- Carries a small petrol engine behind an aircraft's firewall, on rubber mounts.
- Datum: the crankshaft's axis, y right, z up, seen in the plate's plane.
- Mounts: four, 20 mm in diameter with M6 studs, at (0, ±34) and (±32, 0).
- Engine: four M5 screws on a 60 mm square, (±30, ±30), into pillars on the rear side.
- Passages for ignition leads (-19, 19) and fuel hose (-19, -19); both need 11 mm clear inside a grommet. The throttle lead leaves the firewall at (19, -19) and turns down to its servo ahead of the plate.
- Throttle servo's bracket: two 2.9 mm screws at (0, -73) and (16, -73).
- The end face of the nylon body ahead reaches up to z 49 and must be shielded from the hot cylinder.
- Loads: 1.1 kg of engine with silencer and propeller, centred 100 mm behind the plate, at 3.8 g; about 100 N of thrust; 2.9 N m of torque.
- 20 a year.

Everything this plate meets lies in one plane, so one laser-cut sheet can do it all. The engine's weight makes 41 N x 100 mm = 4.1 N m, or 34 N on each pillar, and thrust adds 25 N. Each pillar stands 30 mm from the nearest mount. The strip that joins them is 12.5 mm wide beside a lead hole and sees at most about 53 MPa at 4 mm thickness. In 6061-T6 that leaves a wide margin for the engine's firing pulses, which I can't work out as simply.

The base is a 77 mm square. Round lobes give the mounts their full 20 mm seats where they would overhang its edge. A tongue reaches down to z -79 for the throttle servo, which therefore moves with the engine and keeps its linkage true. The top is drawn up to z 64 as a heat shield, 15 mm above the body's end face.

The two passages are 14 mm holes, large enough for grommets. A third such hole, in line with the throttle lead's way out of the firewall, stays bare, as nothing passes through it.

CAD program (build123d, mm):

```python
"""Engine plate. Here x is the brief's y, y is the brief's z, and z runs aft from the front face.

THRUST_Z is the crankshaft's height above the ground; the second values of BRACKET_SCREWS are heights above the ground too.
"""

from build123d import *

FIREWALL_WAYS = {"ignition": (-19, 19), "throttle": (19, -19), "fuel": (-19, -19)}  # where leads and hose leave the firewall, from the crankshaft's axis
THRUST_Z = 499
MOUNTS = {"Bobbin": (20, 6, 18, 2), "Damper": (15, 4, 10, 1.5)}  # diameter, thread and length of the studs, thickness of the plates
BOBBINS = [(0, 34), (0, -34), (32, 0), (-32, 0)]
ENGINE_BOLTS = [(y, z) for y in (-30, 30) for z in (-30, 30)]  # four M5 on a square of 60
PLATE_T = 4
PLATE_TOP = 64
PLATE_HOLE = 14  # in line with the firewall's ways; those of ignition and fuel have a grommet
BRACKET_SCREWS = [(0, 426), (16, 426)]
CUT = Mode.SUBTRACT
Z = Vector(0, 0, 1)


def plate(sketch, thickness):
    with BuildPart() as part:
        extrude(sketch, amount=thickness, dir=Z)
    return part.part


def window(xs, ys, r, mode=Mode.ADD):
    """A rounded rectangle between limits, in the open sketch."""
    with Locations((sum(xs) / 2, sum(ys) / 2)):
        RectangleRounded(abs(xs[1] - xs[0]), abs(ys[1] - ys[0]), r, mode=mode)


def holes(places, d):
    """Round holes in the open sketch."""
    with Locations(*places):
        Circle(d / 2, mode=CUT)


with BuildSketch() as mount:
    RectangleRounded(77, 77, 8.5)
    Polygon((-38.5, 0), (38.5, 0), (38.5, PLATE_TOP - 10), (29, PLATE_TOP), (-29, PLATE_TOP), (-38.5, PLATE_TOP - 10), align=None)  # shields the nacelle from the cylinder
    with Locations(*BOBBINS):
        Circle(MOUNTS["Bobbin"][0] / 2)
    window((-7, 23), (BRACKET_SCREWS[0][1] - THRUST_Z - 6, 0), 4)  # carries the throttle servo
    holes([(0, 0)], 30)
    holes(FIREWALL_WAYS.values(), PLATE_HOLE)
    holes(BOBBINS, 6.6)
    holes(ENGINE_BOLTS, 5.5)
    holes([(y, z - THRUST_Z) for y, z in BRACKET_SCREWS], 3.4)

result = plate(mount.sketch, PLATE_T)
```
